A slim mast stands in the middle of a robot's plywood deck and carries a servo and two push buttons. We need the socket that holds it upright and stops it turning.

Heights are from the deck's top, on the mast's axis. The mast's lowest 21 mm are 9.95 mm across. A flat, 4 mm from the axis and facing the robot's right, runs from 8 to 16 mm; it sets which way the head points. The deck is 4 mm thick, with four 3.2 mm holes on an 18 mm circle, at 45 degrees to the robot's axes, open from below. A battery tray begins 13.5 mm behind the axis.

A pressed button gives 800 N mm of bending, and the servo can twist with 0.28 N m. Indoors; a single piece each year.

Holding a mast square wants a close bore true to a flat base, and turning gives both in one chucking. So it is a plain aluminium cylinder, 26 mm across, which just clears the tray, and 20 mm high, nearly the full length of the mast's seat.

The bore is 10 mm. Four M3 threads, 10 mm deep, take screws from under the deck; on the 18 mm circle they leave 2.5 mm of wall both to the bore and to the outside. Tipping over the rim, which the chamfer brings in to 12.5 mm from the axis, the far pair share 800 / 18.9 = 42 N.

An M4 set screw from the right, 12 mm up, meets the middle of the flat and turns the head straight. With only 500 N on it, friction on the flat and on the bore opposite holds 500 x 0.15 x (4 + 5) = 675 N mm, against 280 from the servo. It passes between the M3 holes.

CAD program (build123d, mm):

```python
"""Mast foot. Screwed to the deck from below. Its set screw bears on the mast's flat, and turns the head straight ahead."""

from build123d import *

MAST_D = 10
MAST_CHAMFER = 0.5
FOOT_D, FOOT_H, FOOT_PCD, FOOT_TAP_L, FOOT_DRILL_L, FOOT_SET_Z = 26, 20, 18, 10, 12, 12
UP = (Align.CENTER, Align.CENTER, Align.MIN)
DOWN = (Align.CENTER, Align.CENTER, Align.MAX)


def plan(place):
    return place.position.X, place.position.Y


FOOT_SCREWS = [plan(place) for place in PolarLocations(FOOT_PCD / 2, 4, 45)]

with BuildPart() as foot:
    Cylinder(FOOT_D / 2, FOOT_H, align=UP)
    Hole(MAST_D / 2)
    chamfer(foot.edges().filter_by(GeomType.CIRCLE), MAST_CHAMFER)
    with Locations(*FOOT_SCREWS):  # M3
        Cylinder(1.5, FOOT_TAP_L, align=UP, mode=Mode.SUBTRACT)
        Cylinder(1.25, FOOT_DRILL_L, align=UP, mode=Mode.SUBTRACT)
    with Locations(Plane.YZ * Pos(0, FOOT_SET_Z)):  # M4
        Cylinder(2, FOOT_D, align=DOWN, mode=Mode.SUBTRACT)

result = foot.part
```
